A drone's video antenna sticks out at the tail, where it gets struck. Its mount must hold it, and give way rather than break.

- The mount is carried by two knurled posts, 3.5 mm in diameter and 16.9 mm apart, between plates 23 mm apart. It must not slide on them.
- Another part fills the lowest 7.5 mm between the plates.
- The upper plate has a notch in its rear edge, of 4.5 mm radius, centred midway between the posts and 0.8 mm behind them.
- The antenna points to the rear, raised 25 degrees. Its axis leaves the mount 6.4 mm behind the posts and 6 mm under the upper plate.
- It screws onto an SMA socket: barrel 6.35 mm, flange 16 x 5.7 x 2 mm with fully rounded ends and two M2 threads 12.2 mm apart.
- 3,000 a year; the maker's printers cannot run rubber-like plastics.

Giving way and gripping both call for a rubbery material, so the mount is TPU. Since it cannot be printed here, it is injection moulded, with 1 degree of draft on the outer walls. The side walls of the flange's recess stand up to 5 mm high along the mould's draw and would drag on its core if they were upright, so they have 1 degree too, opening downwards. They start 16.8 mm apart at the top, which leaves the 16 mm flange at least 0.4 mm at each end.

Two bores of 3.3 mm are pushed over the 3.5 mm posts and bite on the knurl. The rear face slopes to suit the 25 degrees and is 2.5 mm thick, with the socket's flange in a recess behind it that is open below.

One slide forms all three socket holes. It draws level, though the face slopes, so the holes are upright ovals. The tilted barrel needs 6.35 x cos 25° + 2.5 x sin 25° = 6.8 mm of height, and the middle hole has 7 mm. The screws need 2.9 mm and get 3 mm.

The underside slopes up towards the front and the sides, and stays above the part below.

The part in CadQuery (millimetres):

```python
"""Antenna mount. The rear is +y, the posts stand at y = 70.2, and heights are measured from the lower plate's upper face."""

import math
import cadquery as cq

HEIGHT = 23  # between the plates
M2_CLEAR = 2.2


def polar(r, angle, centre=(0, 0)):
    return (centre[0] + r * math.cos(math.radians(angle)), centre[1] + r * math.sin(math.radians(angle)))


def both_sides(*points):
    return [(side * x, y) for x, y in points for side in (1, -1)]


TAIL_SCREW = (8.45, 70.2)
TAIL_NOTCH = (0, 71, -4.5)
POST_D = 3.5
MOUNT_DRAFT, NOTCH_DRAFT = 1, 3  # degrees: on the outer walls and the recess's sides, and more in the notch, where the mould's halves shut
GRIP_D = POST_D - 0.2  # bore that grips a knurled standoff
SMA_RISE, SMA_AT = 25, (76.6, 17)  # the video antenna's axis, and where it leaves the face
SMA_BORE = 6.5
SMA_SCREWS = 12.2
SMA_OVALS = (7, 3)  # the holes' heights: a level slide forms them in the sloping face
SMA_FLANGE = (16, 5.7, 2)
FLANGE_PLAY = 0.4
MOUNT_FACE_T, MOUNT_FRONT, MOUNT_HALF, MOUNT_CORNER = 2.5, 66, 12.5, 3.5
MOUNT_SIDE = [(MOUNT_FRONT, HEIGHT), (MOUNT_FRONT, 17.5), (72, 15), (77.5, 9.6)]
MOUNT_REAR = [(5, 9.8), (11.2, 17), (MOUNT_HALF, 21), (MOUNT_HALF, HEIGHT)]
LUG_BACK = 85.6


def mirrored(half):
    """A whole outline from its half at +x."""
    return half + [(-x, *rest) for x, *rest in reversed(half) if x]


SMA_FACE = cq.Plane(origin=(0, *SMA_AT), xDir=(1, 0, 0), normal=(0, *polar(1, SMA_RISE)))


def beyond_face(offset=0):
    """All that lies outside the sloping face, or outside a plane parallel to it."""
    return cq.Workplane(SMA_FACE).workplane(offset=offset).rect(2 * HEIGHT, 2 * HEIGHT).extrude(HEIGHT)


def mount_notch():
    """Follows the upper plate's notch."""
    radius, flat = -TAIL_NOTCH[2] - 0.5, 1
    half_chord = math.sqrt(radius**2 - flat**2)
    return (
        cq.Workplane("XY", origin=(*TAIL_NOTCH[:2], HEIGHT))
        .moveTo(half_chord, flat)
        .threePointArc((0, -radius), (-half_chord, flat))
        .close()
        .extrude(MOUNT_SIDE[2][1] - HEIGHT, taper=NOTCH_DRAFT)
    )


def mount_body():
    side = (
        cq.Workplane("YZ")
        .polyline(MOUNT_SIDE + [(LUG_BACK, MOUNT_SIDE[-1][1]), (LUG_BACK, HEIGHT)])
        .close()
        .extrude(MOUNT_HALF, both=True)
    )
    rear = (
        cq.Workplane("XZ")
        .polyline(mirrored(MOUNT_REAR))
        .close()
        .extrude(-LUG_BACK)
        .edges("|Y")
        .edges("<Z")
        .fillet(MOUNT_CORNER)
    )
    outline = cq.Sketch().rect(2 * MOUNT_HALF, HEIGHT).vertices().fillet(MOUNT_CORNER)
    walls = (
        cq.Workplane("XY", origin=(0, MOUNT_FRONT + HEIGHT / 2, HEIGHT))
        .placeSketch(outline)
        .extrude(-HEIGHT, taper=MOUNT_DRAFT)
    )
    recess_half, recess_top = SMA_FLANGE[0] / 2 + FLANGE_PLAY, -SMA_BORE / 2 - FLANGE_PLAY
    spread = HEIGHT * math.tan(math.radians(MOUNT_DRAFT)) / math.cos(math.radians(SMA_RISE))  # the mould draws upright, the sketch leans
    recess = (  # room for the socket's flange, open below and wider that way; the sketch's y points down
        cq.Workplane(SMA_FACE)
        .workplane(offset=-MOUNT_FACE_T)
        .polyline(mirrored([(recess_half, recess_top), (recess_half + spread, recess_top + HEIGHT)]))
        .close()
        .extrude(-HEIGHT)
    )
    return side.intersect(rear).intersect(walls).cut(beyond_face()).cut(recess).cut(mount_notch())


def socket_holes():
    return (
        cq.Workplane("XZ", origin=(0, 0, SMA_AT[1] - MOUNT_FACE_T * math.sin(math.radians(SMA_RISE)) / 2))
        .slot2D(SMA_OVALS[0], SMA_BORE, 90)
        .rarray(SMA_SCREWS, 1, 2, 1)
        .slot2D(SMA_OVALS[1], M2_CLEAR, 90)
        .extrude(-LUG_BACK)
        .intersect(beyond_face(-MOUNT_FACE_T))
    )


post_bores = cq.Workplane("XY").pushPoints(both_sides(TAIL_SCREW)).circle(GRIP_D / 2).extrude(2 * HEIGHT)

result = mount_body().cut(post_bores).cut(socket_holes())
```
